This is the body-side half of a prosthetic forearm's structure. It joins the rigid wrist socket to the soft liner on the limb. Positions are x from the palm's seam and degrees up from the middle of the side.

- Socket and liner inside it have radii of 27.6, 32.6, 36.6 and 40.1 mm at x = 30, 106, 157 and 215; their axis drops by 0, 3.2, 5.1 and 7 mm there. The socket ends at x = 135.
- Socket fixing points, for 2.5 mm screws: x = 36 and 92, each at 42° and −52°.
- Liner bead: x = 138 to 142, 1.3 mm high. Liner ridge: x = 196, 3 × 16 mm.
- Muscle sensor, 32 × 20 mm, at (165, −15°), free to move outward; its strap ends 22 mm either side. Under each strap end the liner is hollowed 8.5 mm across: to 0.5 mm under its face at the end near the elbow, and to 0.2 mm at the end near the wrist, where the bead is cut away to its full height. The sensor's lead runs toward the wrist at −6.5° and enters the socket by a port 4 mm wide, from x = 94 to 112.
- Cover: 6 × 1.5 mm magnets at (56, 42°), (56, −52°), (110, −50°), (178, 22°); 4 mm pegs at (48, 0°), (184, 5°).
- Two 0.8 mm laces turn back, at (153, 57°) and (193, −76°), and one ends at (186.5, 38°).
- With its twin it carries 16 N m at x = 135.
- 200 a year, each to a wearer's scan; light and airy.

Every frame has its own curve, so a mould or a forming tool would serve one wearer. I sinter it in PA12, lying along the bed so that the layers follow the arm.

The shell is 3 mm thick. A groove 1.3 mm deep takes the liner's bead and leaves 1.7 mm of wall. The channel for the sensor's lead crosses it. At the channel's full depth of 1.8 mm the two would overlap by 0.1 mm and open a hole of 2.6 × 4.4 mm, with the lead lying over the bead. The channel therefore rises before the groove, and from x = 137 on it is 0.9 mm deep, which leaves 0.8 mm of wall. The twisted lead, about 1.2 mm thick, stands out by 0.3 mm there; the cover's inside is 1.7 mm away. Four countersunk holes fix it to the socket. The sensor's window is 0.3 mm larger all round, with seats at both ends for the strap.

The lace would cut into nylon at a sharp turn. Two low domes therefore hold curved tunnels for bent tubes of 4 mm radius, and a third dome takes the knot. The hole for the cover's far peg is a slot, 1 mm longer than it is wide, so small errors in length do not bind.

Triangular openings save mass and let air in: 9 mm pitch with 1.5 mm bars at the elbow, 15 mm with 2.2 mm bars nearer the wrist. They stay clear of the rim and of every fixing. The bars have these widths at the outer face, halfway along each field; where the arm narrows the slanting ones thin, at x = 60 to 1.4 mm outside and 0.9 mm inside.

The model, in FreeCAD:

```python
"""Inner frame."""

import math
import FreeCAD as App
import Part
from FreeCAD import Vector

X, Y, Z = Vector(1, 0, 0), Vector(0, 1, 0), Vector(0, 0, 1)
side = -1  # toward the body
FOREARM = [(12, 0, 31.9, 30.9), (30, 0, 33.6, 30.9), (50, -0.9, 34.8, 31.9), (80, -2.1, 36.8, 33.7), (106, -3.2, 39.2, 35.9), (131, -4.2, 41.7, 38),
           (157, -5.1, 43.8, 39.9), (186, -6, 45.3, 41.4), (215, -7, 46, 43.4), (235, -7.6, 47, 45.4), (262, -8.3, 48, 48)]
SEAM_DEPTH = 0.45
FRAME_X, FRAME_WALL = (30, 256), 3
FRAME_EDGES = [(30, -80, 66), (140, -82, 68), (165, -82, 58), (197, -82, 40), (256, -82, 38.5)]
FRAME_END = [(231, -58), (236, -42), (249, -22), (254, -2), (247, 15), (232, 24)]
BEAD_X, BEAD_HEIGHT, RIDGE_AT = (138, 142), 1.3, (196, 0)
FRAME_SCREWS, MAGNETS = ((36, 42), (36, -52), (92, 42), (92, -52)), ((56, 42), (56, -52), (110, -50), (178, 22))
MAGNET_D, MAGNET_THICK, MAGNET_SINK, PEGS, PEG_D, PEG_FLOAT = 6, 1.5, 2.5, ((48, 0), (184, 5)), 4, 1
LACES = (((-1, 153, 57, 6), (1, 172, 46.5, 0), (-1, 186.5, 38, 9)), ((-1, 193, -76, 20), (1, 206, -76, 30)))
GUIDES = [guide[1:] for route in LACES for guide in route if guide[0] == side]
HUMP_R = 5.8
LACE_TUBE = (1.6, 0.2)
LACE_TURN_R = 4
LACE_WRAP = 160
LACE_DIP = 21
MESH = ((40, 190, 15, 2.2), (200.5, 250, 9, 1.5))  # from, to, pitch, bar; coarser under the covers
PANEL_EDGES, PANEL_DEPTH, PANEL_RIM, PANEL_BEVEL, RIM_SEAM = [(196, -47, 35.8), (253, -47, 34.3)], 0.7, 3.5, 0.28, (1.6, 2.4)  # the seam in degrees above the panel
RIB, RIB_WIDTH, RIB_GROOVE = [(214, 22), (215, 10), (219, 0), (226.5, -18), (234, -41)], 6.5, 1.2
SENSOR_AT = (165, -15)
SENSOR_SIZE = (32, 20)
SENSOR_LID = -1.2
STRAP_SCREWS = 22
STRAP_WIDTH = 6
LEAD_Y = 6
LEAD_PORT_X = (94, 112)


def pos(x, y, z):
    return App.Placement(Vector(x, y, z), App.Rotation())


def rot(axis, angle):
    return App.Placement(Vector(), App.Rotation(axis, angle))


def moved(shape, place):
    return shape.transformed(place.toMatrix())


def polar(radius, angle):
    return radius * math.cos(math.radians(angle)), radius * math.sin(math.radians(angle))


def slab(x, y, z, place):
    """A box between the given limits, at a place."""
    return moved(Part.makeBox(x[1] - x[0], y[1] - y[0], z[1] - z[0], Vector(x[0], y[0], z[0])), place)


def rod(d, z0, z1, place):
    """A cylinder along the z of a place."""
    return moved(Part.makeCylinder(d / 2, z1 - z0, Vector(0, 0, z0)), place)


def turned(outline, place):
    """An outline of (radius, z), revolved about the z of a place."""
    points = [Vector(r, 0, z) for r, z in outline]
    return moved(Part.Face(Part.makePolygon(points + points[:1])).revolve(Vector(), Z, 360), place)


def prism(outline, z0, z1):
    """An outline of (x, y), extruded from z0 to z1."""
    points = [Vector(x, y, z0) for x, y in outline]
    return Part.Face(Part.makePolygon(points + points[:1])).extrude(Vector(0, 0, z1 - z0))


def across(wire):
    """A wire at y = -60, extruded to y = 60."""
    return Part.Face(wire).extrude(Vector(0, 120, 0))


def spline(points, **options):
    curve = Part.BSplineCurve()
    curve.interpolate(Points=points, **options)
    return curve.toShape()


def band(a, b, **options):
    """The closed wire of two splines and the lines between their ends."""
    return Part.Wire([spline(a, **options), Part.makeLine(a[-1], b[-1]), spline(b[::-1], **options), Part.makeLine(b[0], a[0])])


def beyond(curve, far):
    """All that lies between a curve in x and z and the line x = far."""
    points = [Vector(x, -60, z) for x, z in curve]
    corners = [points[-1], Vector(far, -60, points[-1].z), Vector(far, -60, points[0].z), points[0]]
    return across(Part.Wire([spline(points)] + [Part.makeLine(a, b) for a, b in zip(corners, corners[1:])]))


def countersink(d, depth, place, over=2):
    """The clearance hole and 90 degree seat of a countersunk screw whose head lies at the place."""
    head, hole = 0.95 * d, d / 2 + 0.15
    return turned([(0, over), (head + 0.1, over), (head + 0.1, -0.1), (hole, hole - head - 0.2), (hole, -depth), (0, -depth)], place)


def between(rows, x):
    """The row at x, on smooth curves that pass through all rows and never overshoot them."""
    k = max([i for i in range(len(rows) - 1) if rows[i][0] <= x], default=0)
    rate = lambda i: [(v - u) / (rows[i + 1][0] - rows[i][0]) for u, v in zip(rows[i], rows[i + 1])]
    slope = lambda i: [2 * p * q / (p + q) if p * q > 0 else 0 for p, q in zip(rate(max(i - 1, 0)), rate(min(i, len(rows) - 2)))]
    h = rows[k + 1][0] - rows[k][0]
    t = (x - rows[k][0]) / h
    return [(1 + 2 * t) * (1 - t) ** 2 * a + t * (1 - t) ** 2 * h * p + t * t * (3 - 2 * t) * b + t * t * (t - 1) * h * q
            for a, b, p, q in zip(rows[k], rows[k + 1], slope(k), slope(k + 1))][1:]


def spread(a, b, count):
    return [a + (b - a) * i / (count - 1) for i in range(count)]


AXIAL = App.Placement(Vector(), App.Rotation(Y, Z, X, "ZXY"))  # z along the wrist axis, x toward the back of the hand
BACK = rot(Z, 180)


def on_arm(x, angle, lift=0, cover=False):
    """A place on the frame (or cover) that looks outward."""
    centre, cover_r, frame_r = between(FOREARM, x)
    c, s = polar(1, angle)
    radius = (cover_r if cover else frame_r) + lift
    out = Vector(0, side * c, s)
    return App.Placement(Vector(x, side * c * radius, centre + s * radius), App.Rotation(X, out.cross(X), out, "ZXY"))


def lying(x, angle, lift=0, cover=False):
    """The same place, leaning with the forearm's taper."""
    here, ahead = (on_arm(x + step, angle, lift, cover) for step in (0, 1))
    return here * rot(Y, -math.degrees(math.atan(here.inverse().multVec(ahead.Base).z)))


def lace_guide(x, angle, lean):
    """The place of a lace's guide on its frame, with x away from the frame's edge."""
    return lying(x, angle) * rot(Z, side * math.copysign(90 - lean, angle))


def lace_turn(guide):
    """The middle of the guide's bend, whose plane dips toward the liner as the taut lace does."""
    return lace_guide(*guide) * rot(Y, -LACE_DIP) * pos(-LACE_TURN_R, 0, 0)


TURNS = [guide[1:] for route in LACES for guide in route[:-1] if guide[0] == side]
FRAME_HEADS = [lying(*at, -0.1) for at in FRAME_SCREWS]
MAGNET_FACES = [lying(*at, -MAGNET_SINK, cover=True) for at in MAGNETS]
STRAP_ENDS = [pos(way * STRAP_SCREWS, 0, 0) for way in (-1, 1)]
PEG_PLACES = [App.Placement(on_arm(*at).Base, App.Rotation(Z, Vector(0, side, 0))) for at in PEGS]


def stations(x0, x1):
    return spread(x0, x1, max(round((x1 - x0) / 14), 1) + 1)


def barrel(x0, x1, lift, fall=0):
    """The forearm as a solid, so far outside the frames' face; it may fall away toward the elbow."""
    wires = []
    for x in stations(x0, x1):
        centre, _, radius = between(FOREARM, x)
        wires.append(Part.Wire(Part.makeCircle(radius + lift - fall * (x - x0), Vector(x, 0, centre), X)))
    return Part.makeLoft(wires, True, False, False, 8)


def side_shell(span, edges, wall, top=0):
    """One side of the forearm as a shell between its lower and upper edge."""
    wires = []
    for x in stations(*span):
        outer, inner = ([on_arm(x, angle, lift).Base for angle in spread(*between(edges, x), 15)] for lift in (top, -wall))
        wires.append(band(outer, inner, Parameters=[float(i) for i in range(15)]))
    return Part.makeLoft(wires, True, False, False, 8)


def lead_angle():
    """Where the sensor's lead runs along the frame."""
    return SENSOR_AT[1] - side * math.degrees(LEAD_Y / between(FOREARM, SENSOR_AT[0])[2])


def lead_port():
    x0, x1 = LEAD_PORT_X
    return slab((0, x1 - x0), (-2, 2), (-9, 3), on_arm(x0, lead_angle()))


def mesh_holes(x0, x1, pitch, bar):
    """Triangular openings between x0 and x1, clear of the frame's rim and of all that it carries."""
    radius = between(FOREARM, (x0 + x1) / 2)[2]
    arc, rise = lambda angle: math.radians(angle) * radius, pitch * math.sqrt(3) / 2
    solid = [(x, arc(a), 5.5, 5.5) for x, a in FRAME_SCREWS + MAGNETS + PEGS] + [(x, arc(a), 9, 6.5) for x, a, _ in GUIDES]
    solid += [(SENSOR_AT[0], arc(SENSOR_AT[1]), STRAP_SCREWS + 5, SENSOR_SIZE[1] / 2 + 2.5), (122, arc(lead_angle()), 32, 4), (sum(BEAD_X) / 2, 0, 3.5, 99), (160, arc(-70), 45, 16),
              (230, arc(PANEL_EDGES[0][1]) - 19.5, 32, 20)]
    corner, holes = pitch / math.sqrt(3) - bar, []
    tool = prism([polar(corner, 120 * k) for k in range(3)], -FRAME_WALL - 2, 2)
    for row in range(int((x1 - x0) / rise)):
        for k in range(-20, 20):
            turn = 180 * ((row + k) % 2)
            x, s = x0 + rise * (row + (2 if turn else 1) / 3), k * pitch / 2
            spots = [(x + u, s + v) for n in range(6) for u, v in [polar(corner / (1 + n % 2), turn + 60 * n)]]
            inside = all(arc(between(FRAME_EDGES, u)[0]) + 3.5 < v < arc(between(FRAME_EDGES, u)[1]) - 3.8
                         and u < between([(z, end) for end, z in FRAME_END], on_arm(u, math.degrees(v / radius)).Base.z)[0] - 4 for u, v in spots)
            if inside and not any(abs(u - a) < w and abs(v - b) < h for u, v in spots for a, b, w, h in solid):
                holes.append(moved(tool, on_arm(x, math.degrees(s / radius)) * rot(Z, turn)))
    return holes


def lace_hump(guide):
    """A dome with a square face toward the gap between the frames, the room before that face, and the tunnel for a guide's tube, or the seat of the lace's knot."""
    high, turn, face = 2.8 if guide == LACES[1][0][1:] else 1.75, lace_turn(guide), polar(LACE_TURN_R, LACE_WRAP / 2)[0]
    r, crown = (HUMP_R ** 2 + high ** 2) / (2 * high), pos(-0.8, 0, 0)
    dome = moved(Part.makeSphere(r), crown * pos(0, 0, high - r) * rot(Y, 90))
    dome = dome.common(rod(2 * HUMP_R + 1.8, 0.2 - FRAME_WALL, r, crown))
    dome = dome.cut(slab((-r, face), (-r, r), (-r, r), lace_guide(*guide).inverse() * turn))
    room = prism([(face, HUMP_R), (face - 11, HUMP_R + 5), (face - 11, -HUMP_R - 5), (face, -HUMP_R)], -7, 7)
    if guide in TURNS:
        tunnel = moved(Part.makeTorus(LACE_TURN_R, LACE_TUBE[0] / 2 + 0.1), turn * BACK)
    else:
        tunnel = turned([(0, 0), (0.6, 0), (0.6, LACE_TURN_R - 0.5), (1.2, LACE_TURN_R - 0.5), (1.2, 9), (0, 9)], turn * AXIAL)
    return moved(dome, lace_guide(*guide)), moved(room, turn), tunnel


def along_rib(width):
    return across(band(*[[Vector(x + way * width / 2, -60, z) for x, z in RIB] for way in (-1, 1)]))


sensor, (long, wide), span = lying(*SENSOR_AT, -0.3), SENSOR_SIZE, [row[0] for row in PANEL_EDGES]
shell = side_shell(FRAME_X, FRAME_EDGES, FRAME_WALL)
shell = shell.cut(beyond(FRAME_END, 280))

# the mesh at the elbow lies sunk behind a bevel, and a seam runs along its upper rim
panel = side_shell(span, PANEL_EDGES, PANEL_DEPTH, top=1)
seam = side_shell(span, [(x, high + RIM_SEAM[0], high + RIM_SEAM[1]) for x, _, high in PANEL_EDGES], SEAM_DEPTH, top=1)
bevel = barrel(span[0] - 1, span[0] + 5, PANEL_BEVEL + 0.15, PANEL_BEVEL)
rim = beyond([(x - PANEL_RIM, z) for x, z in FRAME_END], 280)
for sunk in (panel, seam):
    shell = shell.cut(sunk.cut(bevel).cut(rim))

shell = shell.cut(rod(PEG_D + 0.3, -5, 2, PEG_PLACES[0]))
# the cover's far peg floats along the arm
r, end = (PEG_D + 0.3) / 2, PEG_FLOAT / 2
slot = Part.Wire([
    Part.makeLine(Vector(-end, -r, -5), Vector(end, -r, -5)),
    Part.Arc(Vector(end, -r, -5), Vector(end + r, 0, -5), Vector(end, r, -5)).toShape(),
    Part.makeLine(Vector(end, r, -5), Vector(-end, r, -5)),
    Part.Arc(Vector(-end, r, -5), Vector(-end - r, 0, -5), Vector(-end, -r, -5)).toShape(),
])
shell = shell.cut(moved(Part.Face(slot).extrude(Vector(0, 0, 10)), PEG_PLACES[1]))
shell = shell.cut(slab((-1.7, 1.7), (-8.6, 8.6), (-6, BEAD_HEIGHT - FRAME_WALL - 0.3), lying(*RIDGE_AT)))
shell = shell.fuse([rod(MAGNET_D + 3, -2, 0, place) for place in MAGNET_FACES]).removeSplitter()
shell = shell.cut([rod(MAGNET_D + 0.3, -MAGNET_THICK, 1, place) for place in MAGNET_FACES])
shell = shell.cut([countersink(2.5, 5, place) for place in FRAME_HEADS])
for guide in GUIDES:
    dome, room, tunnel = lace_hump(guide)
    shell = shell.fuse(dome).cut(room).removeSplitter().cut(tunnel)
shell = shell.cut(barrel(BEAD_X[0] - 0.2, BEAD_X[1] + 0.2, BEAD_HEIGHT - FRAME_WALL))

# sensor window, with seats for the sensor's ears and the strap
shell = shell.cut(slab((-long / 2 - 0.3, long / 2 + 0.3), (-wide / 2 - 0.3, wide / 2 + 0.3), (-9, 3), sensor))
shell = shell.cut(slab((-STRAP_SCREWS - 3.3, STRAP_SCREWS + 3.3), (-STRAP_WIDTH / 2 - 0.3, STRAP_WIDTH / 2 + 0.3), (0, 3), sensor))
shell = shell.cut(slab((-long / 2 - 2.8, long / 2 + 2.8), (-2.7, 2.7), (SENSOR_LID, 3), sensor))
shell = shell.fuse([rod(6, -3.2, -1, sensor * place) for place in STRAP_ENDS]).removeSplitter()
shell = shell.cut([rod(3, -5, 1, sensor * place) for place in STRAP_ENDS])

# channel for the sensor's lead; it rises to pass over the bead's groove
bed = [(x, -1.8) for x in stations(LEAD_PORT_X[1] - 2, BEAD_X[0] - 3)] + [(x, -0.9) for x in (BEAD_X[0] - 1, BEAD_X[1], SENSOR_AT[0] - long / 2 + 2)]
sections = []
for x, z in bed:
    place = on_arm(x, lead_angle())
    sections.append(Part.makePolygon([place.multVec(Vector(0, *point)) for point in ((-1.3, z), (1.3, z), (1.3, 2), (-1.3, 2), (-1.3, z))]))
shell = shell.cut(Part.makeLoft(sections, True, True))
shell = shell.cut(slab((-long / 2 - 6, 0), (LEAD_Y - 1.5, LEAD_Y + 1.5), (-9, 3), sensor))
shell = shell.cut(lead_port())
shell = shell.cut([hole for part in MESH for hole in mesh_holes(*part)])


def over_rib(wall, top, margin):
    return side_shell((RIB[0][0] - 6, RIB[-1][0] + 6), [(x, low - margin, high + margin) for x, low, high in PANEL_EDGES], wall, top=top)


# a curved rib with a groove runs aslant over the mesh
rib = over_rib(FRAME_WALL - 0.3, -0.15, 1).common(along_rib(RIB_WIDTH))
rib = rib.cut(over_rib(SEAM_DEPTH + 0.1, 1, 2).common(along_rib(RIB_GROOVE)))

result = shell.fuse(rib).removeSplitter()
Part.show(result)
```
